This part closes the inboard side of a robot's hub motor and turns with the wheel. Datum: the tyre's mid-plane, z outward, mm.

- Drum: mouth at z = -22, bore 128, outside 146, six M4 threads on a 137 circle. Flange sealant closes the joint.
- Ball bearing 35 x 10, z = -25 to -15. Its outer ring turns with this part and bears up to 500 N radially.
- A fixed 17 mm axle runs through, with a 25 x 4 lip seal at z = -46 to -42.
- Brake disc: bore 32 with two flats 29 apart, z = -40.5 to -34.5. It must slide lengthwise and transmit 4 N m.
- The brake's housing starts at z = -32, with a 36 bore.
- Encoder ring: bore 43, z = -20 to -16. Its reader reaches z = -19 at radius 26 to 33.
- Floor dust and splashes; hands can touch it from below.
- 600 a year.

Bearing, drum and encoder must share one axis, so this is a lathe part, in 6061-T6 with a masked anodised coat. The drum's spigot (127.96 mm) and the bearing seat (34.98 mm, a press fit for a ring that turns) are cut in one chucking.

The disc is 3 mm thick at the rim and 5 mm inside the spigot. Its inner face at z = -20 stays 1 mm clear of the reader. A 43 mm boss leaves 4 mm of wall round the bearing and locates the encoder ring.

Toward the brake a 32 mm sleeve runs to z = -46, with the seal in its end. Two flats, 29 mm apart and 14 mm long, drive the disc and let it slide. Between flat and seal seat 2 mm of wall remain. The boss behind the disc ends at z = -30, 2 mm short of the brake's housing. Rim and boss edges are broken by 0.3 mm for hands.

The part in FreeCAD (millimetres):

```python
"""Hub cover."""

import math
import FreeCAD as App
import Part
from FreeCAD import Vector

CLEAR = {2: 2.4, 3: 3.4, 4: 4.5, 5: 5.5, 6: 6.6, 8: 9}  # ISO 273 medium clearance holes
LEAD_IN = 0.5
EDGE_BREAK = 0.3  # on edges that a hand meets under the base
SIDES = (1, -1)  # +y, -y
TYRE_WIDE = 44
DRUM_LIP = 150
DRUM_BORE = 128
DRUM_FLOOR = 19
HUB_BOSS, HUB_SCREW_R, HUB_SCREWS = 43, 68.5, 6
BEARING_BORE = 17
BEARING_D = 35
BEARING_WIDE = 10
BEARING_SEAT = BEARING_D - 0.02  # N7, as the outer ring turns
BEARING_Z = (-25, DRUM_FLOOR)
COVER_FACE, COVER_SLEEVE, COVER_FLATS, COVER_END = -25, 32, 29, -46
SEAL_D, SEAL_WIDE = 25, 4
BRAKE_Z = (-54, -32)


def turned(*profile):
    """A round piece, from the (diameter, z) corners of its half section."""
    points = [Vector(d / 2, 0, z) for d, z in profile]
    face = Part.Face(Part.makePolygon(points + points[:1]))
    return face.revolve(Vector(0, 0, 0), Vector(0, 0, 1), 360)


def rims(part, diameter, *heights):
    """The circular edges of one diameter at these heights."""
    return [e for e in part.Edges if isinstance(e.Curve, Part.Circle) and abs(2 * e.Curve.Radius - diameter) < 0.1 and any(abs(e.Curve.Center.z - z) < 0.01 for z in heights)]


def hub_screws():
    return [(HUB_SCREW_R * math.cos(k * math.tau / HUB_SCREWS), HUB_SCREW_R * math.sin(k * math.tau / HUB_SCREWS)) for k in range(HUB_SCREWS)]


mouth, inner = -TYRE_WIDE / 2, BEARING_Z[0] + BEARING_WIDE
spigot = DRUM_BORE - 0.04
outside = [(COVER_SLEEVE, COVER_END), (COVER_SLEEVE, COVER_FACE - 5), (HUB_BOSS, COVER_FACE - 5), (HUB_BOSS, COVER_FACE), (DRUM_LIP, COVER_FACE), (DRUM_LIP, mouth),
           (spigot, mouth), (spigot, mouth + 2), (HUB_BOSS, mouth + 2), (HUB_BOSS, inner)]
inside = [(BEARING_SEAT, inner), (BEARING_SEAT, BEARING_Z[0]), (BEARING_D - 4, BEARING_Z[0]), (BEARING_D - 4, BEARING_Z[0] - 1), (BEARING_BORE + 2, BEARING_Z[0] - 1),
          (BEARING_BORE + 2, COVER_END + SEAL_WIDE), (SEAL_D, COVER_END + SEAL_WIDE), (SEAL_D, COVER_END)]
cover = turned(*outside, *inside)
cover = cover.makeChamfer(LEAD_IN, rims(cover, spigot, mouth + 2) + rims(cover, BEARING_D, inner) + rims(cover, SEAL_D, COVER_END) + rims(cover, COVER_SLEEVE, COVER_END))
cover = cover.makeChamfer(EDGE_BREAK, rims(cover, DRUM_LIP, COVER_FACE) + rims(cover, HUB_BOSS, COVER_FACE - 5))
for side in SIDES:  # flats that drive the brake disc
    y = side * (COVER_FLATS / 2 + 5)
    cover = cover.cut(Part.makeBox(COVER_SLEEVE, 10, BRAKE_Z[1] - COVER_END, Vector(-COVER_SLEEVE / 2, y - 5, COVER_END)))
for x, y in hub_screws():
    cover = cover.cut(Part.makeCylinder(CLEAR[4] / 2, 5, Vector(x, y, COVER_FACE)))

result = cover
Part.show(result)
```
